A machine foot stands on a levelling screw, and this loose pad spreads the screw's force over a concrete floor.

Measured from the midpoint between two floor anchors:
- The M12 anchors stand at 28 mm to either side. Their holes in the floor are drilled 14 mm through the pad in place.
- The M16 levelling screw presses on the pad 14 mm inboard of the anchor line.
- The foot's underside is nominally 24 mm above the floor and must be able to come down at least 5 mm.

The screw's force is up to 30 kN, the anchors' pull included. Floors are rough and may be wet. Each machine has four feet, so 400 pads are needed a year.

Concrete wants area and the screw wants thickness. I take 150 × 90 mm, which brings 30 kN down to about 2.3 MPa on average. The screw is 14 mm off the middle of the 90 mm width. That is inside the middle third (15 mm), so the far edge stays pressed to the floor.

Over the length, each half bends the plate with 15 kN × 37.5 mm = 560 N m. At 15 mm thick that is 167 MPa, which S235 stands; at 10 mm it would be 375 and the pad would dish. With 15 mm there are still 9 mm under the foot for levelling.

The two Ø16 holes pass the 14 mm drill with room to spare. Corners are rounded to 12 mm. The pad is laser-cut plate and has no top or bottom, so it can't be laid wrongly.

The model, in OpenSCAD:

```openscad
// Floor pad.

$fn = 96;

eps = 0.01;

anchor_pitch = 56;
anchor_hole = 16;  // the floor is drilled 14 through foot and pad
floor_pad_l = 150;
floor_pad_w = 90;
floor_pad_t = 15;
floor_pad_r = 12;

anchors = [for (x = [-anchor_pitch / 2, anchor_pitch / 2]) [x, 0]];

module rounded_rectangle(l, w, r) {
    offset(r = r)
        square([l - 2 * r, w - 2 * r], center = true);
}

// Round holes through a plate.
module holes(spots, d, t) {
    for (p = spots)
        translate([p[0], p[1], -eps])
            cylinder(d = d, h = t + 2 * eps);
}

difference() {
    linear_extrude(height = floor_pad_t)
        rounded_rectangle(floor_pad_l, floor_pad_w, floor_pad_r);
    holes(anchors, anchor_hole, floor_pad_t);
}
```
